- Bonds the touch glass of a tilting screen to its frame and keeps wiping moisture out.
- Glass: 372 × 220 × 3 mm, 0.62 kg. Its top is to lie flush with bezels along both 372 mm edges.
- Under those edges: ledges 4 mm below the bezels' top, reaching 7 mm in from the glass's edge.
- Under the 220 mm edges: two rails level with the ledges, 3.4 mm wide, with outer faces 368.4 mm apart. Outside them a removable cover must come off without touching the bond.
- The frame is four separate pieces screwed together, so small steps between them are likely.
- The display under the glass takes up 204 × 260.5 mm, centred.
- Finger load 10 N; the screen can hang past vertical.
- Yearly quantity 20.

Flush glass fixes the thickness: 4 mm of ledge less 3 mm of glass leaves 1 mm. Adhesive foam suits the joint because it takes up small steps between the frame's pieces and loads the glass evenly.

I cut it as one closed frame, so there is no butt joint for moisture to enter. Outside it measures 220 × 368.4 mm: level with the glass along the ledges, and level with the rails' outer faces at the sides, so it doesn't stick to the removable cover.

The strips are 7 mm wide on the ledges, using all of their width under the glass. At the sides they are 5 mm, of which 3.4 mm bonds to the rail; a narrower strip would be hard to lay. Bonded area is about 6,500 mm², so the glass's weight of 6 N pulls with only 0.001 MPa.

The opening, 206 × 358 mm, clears the display. A laser cuts it without a die.

The part in CadQuery (millimetres):

```python
"""Glass tape. A frame of adhesive foam that bonds the glass to the two ledges and the two rails."""

import cadquery as cq

SKIN_T = 1.52
PANEL_HALF = 186
GLASS_X = (75, 297)
GLASS_PLAY = 1
TAPE_T = 1
LEDGE = 8
TAPE_SIDE = 5
INNER_HALF = PANEL_HALF - SKIN_T - 0.3

length = GLASS_X[1] - GLASS_X[0] - 2 * GLASS_PLAY
opening = (
    cq.Workplane("XY")
    .rect(length - 2 * (LEDGE - GLASS_PLAY), 2 * (INNER_HALF - TAPE_SIDE))
    .extrude(TAPE_T)
    .edges("|Z")
    .fillet(3)
)

result = cq.Workplane("XY").rect(length, 2 * INNER_HALF).extrude(TAPE_T).cut(opening)
```
